This gear turns the first axis of a wall-mounted robot arm. It sits on a reducer's hollow input shaft and is driven by a motor pinion. Sizes are in mm; z starts at the shaft's seat face and runs away from the reducer.

- Shaft: pilot 115.97 across and 10 high; eight M8 threads, 14 deep, on a 134 circle.
- Pinion: module 3, 34 teeth, 20 degrees; axis 165 away; teeth from z −12 to 33.
- Room: the motor's screw bosses reach down to z 35.
- Torque: up to 470 N m at the motor's peak, both ways, at 1,800 rpm.
- It runs in grease.
- 100 a year.

The centre distance settles the teeth: 2 × 165 / 3 − 34 = 76. I make them 32 mm wide, so the pinion covers them fully and 3 mm stays free under the bosses.

At 470 N m the tooth force is 470 / 0.114 = 4.1 kN, and the root sees about 4,120 / (32 × 3 × 0.43) = 100 MPa. Flank wear decides the material: 16MnCr5, turned, hobbed and case-hardened, with flanks and the 116 mm pilot bore ground afterwards so that teeth and shaft run true.

Only a 14 mm web sits on the shaft. Above it the blank is bored out to 190 mm, which saves weight and sinks the eight M8 heads below the rim's face. Tightened to 25 kN each, the screws hold by friction 8 × 25 × 0.12 × 67 = 1,600 N m, so no key is needed.

CAD program (CadQuery, mm):

```python
"""J1 wheel."""

import math
import cadquery as cq

CLEAR = {8: 9}
EDGE = 0.5

J1_WHEEL_PILOT = 116
RECESS, FLOOR, HEIGHT = 190, 14, 32
SCREW_CIRCLE, SCREWS = 134, 8

# Involute teeth at 20 degrees, with one on +x
MODULE, COUNT, LASH = 3, 76, 0.15
TIP = MODULE * (COUNT + 2)
RADIUS = MODULE * COUNT / 2


def polar(r, angle):
    return r * math.cos(math.radians(angle)), r * math.sin(math.radians(angle))


def half_tooth(radius, thick, r, pressure=20):
    """Half the angle, in degrees, that an involute tooth takes up at r."""
    involute = [math.tan(a) - a for a in (math.radians(pressure), math.acos(min(radius * math.cos(math.radians(pressure)) / r, 1)))]
    return math.degrees(thick / 2 / radius + involute[0] - involute[1])


def tooth_gap():
    """The space between two teeth, centred on +x."""
    root, top = RADIUS - 1.25 * MODULE, TIP / 2 + 0.1
    base = max(RADIUS * math.cos(math.radians(20)), root + 0.1 * MODULE)
    flank = [
        polar(r, 180 / COUNT - half_tooth(RADIUS, math.pi * MODULE / 2 - LASH, r))
        for r in (root, base, (base + RADIUS) / 2 + MODULE / 4, top)
    ]
    other = [(u, -v) for u, v in flank]
    return (
        cq.Workplane("XY")
        .moveTo(*flank[0])
        .lineTo(*flank[1])
        .threePointArc(flank[2], flank[3])
        .threePointArc((top, 0), other[3])
        .threePointArc(other[2], other[1])
        .lineTo(*other[0])
        .threePointArc((root, 0), flank[0])
        .close()
        .extrude(HEIGHT)
    )


def make_j1_wheel():
    outer, recess, pilot = TIP / 2, RECESS / 2, J1_WHEEL_PILOT / 2

    # Section of the turned shape, with its square edges broken
    wheel = (
        cq.Workplane("XZ")
        .polyline([
            (pilot + EDGE, 0),
            (outer - EDGE, 0),
            (outer, EDGE),
            (outer, HEIGHT - EDGE),
            (outer - EDGE, HEIGHT),
            (recess + EDGE, HEIGHT),
            (recess, HEIGHT - EDGE),
            (recess, FLOOR),
            (pilot + EDGE, FLOOR),
            (pilot, FLOOR - EDGE),
            (pilot, EDGE),
        ])
        .close()
        .revolve(360, (0, 0, 0), (0, 1, 0))
    )

    gap = tooth_gap().val()
    gaps = (
        cq.Workplane("XY")
        .polarArray(0, 180 / COUNT, 360, COUNT)
        .eachpoint(lambda place: gap.moved(place))
    )
    screws = (
        cq.Workplane("XY")
        .polarArray(SCREW_CIRCLE / 2, 180 / SCREWS, 360, SCREWS)
        .circle(CLEAR[8] / 2)
        .extrude(FLOOR)
    )
    return wheel.cut(gaps).cut(screws)


result = make_j1_wheel()
```
